This plate is one side wall of a welded vacuum chamber for plasma cleaning. Take the chamber's mouth and mid-height as datum. It runs from the front flange, at 25 mm, to the back wall, at 670 mm, and stands between top and bottom plates 500 mm apart. Those two reach 12.5 mm outward past its inner face.

Three insulating combs sit on the inner face at 70, 320 and 570 mm. Each is held by two M5 screws, 140 mm above and below mid-height, which reach 10 mm into the wall. The combs guide sliding shelves with 1 mm of play at each side, so the wall must not bow in far enough to pinch them.

Inside are 10 Pa and plasma, outside the atmosphere; the wall may reach 60 °C. It must not leak. The machine may weigh 350 kg. We need 120 a year.

The atmosphere sets the thickness. If the edges were only supported, a 25 mm plate would bow 0.0685 x 0.101 x 500⁴ / (70 000 x 25³) = 0.4 mm, well inside the shelves' 1 mm of play. At 18 mm the same sum gives 1.1 mm, enough to pinch them. Stress is low: 0.41 x 0.101 x 500² / 25² = 17 MPa.

I chose 5083 because it welds well and doesn't rely on heat treatment for its strength. The plate weighs about 21 kg; 18 mm stainless, about as stiff, would weigh 46.

It is milled square so that the weld joints close. The top and bottom cover only half of its 25 mm edge, which leaves a 12.5 mm step for outside stitches.

The six M5 threads are blind. Their core holes end 16.6 mm deep, so 8.4 mm of wall stays whole behind them.

CAD program (CadQuery, mm):

```python
"""Chamber side."""

import cadquery as cq

ROOM, ROOM_DEEP, WALL = 500, 670, 25
COMB_YS = (70, 320, 570)
MOUNT_Z = 140
THREAD_PITCH = {3: 0.5, 4: 0.7, 5: 0.8, 6: 1, 8: 1.25, 10: 1.5, 12: 1.75}
TAP_DEEP = {4: 11, 5: 15, 6: 15, 8: 15, 10: 15}  # blind threads in the chamber's plates and door


def core_hole(d):
    return round(d - THREAD_PITCH[d] + 0.01, 1)


def tap(body, d, plane, depth, places):
    """Blind threads; the core holes go two pitches deeper."""
    return (
        body.copyWorkplane(cq.Workplane(plane))
        .pushPoints(places)
        .circle(d / 2)
        .cutBlind(depth)
        .pushPoints(places)
        .circle(core_hole(d) / 2)
        .cutBlind(depth + 2 * THREAD_PITCH[d])
    )


COMB_TAPS = [(y, s * MOUNT_Z) for y in COMB_YS for s in (-1, 1)]

side = (
    cq.Workplane("XY")
    .box(WALL, ROOM_DEEP - WALL, ROOM, centered=(False, False, True))
    .translate((0, WALL, 0))
)
side = tap(side, 5, "YZ", TAP_DEEP[5], COMB_TAPS)

result = side
```
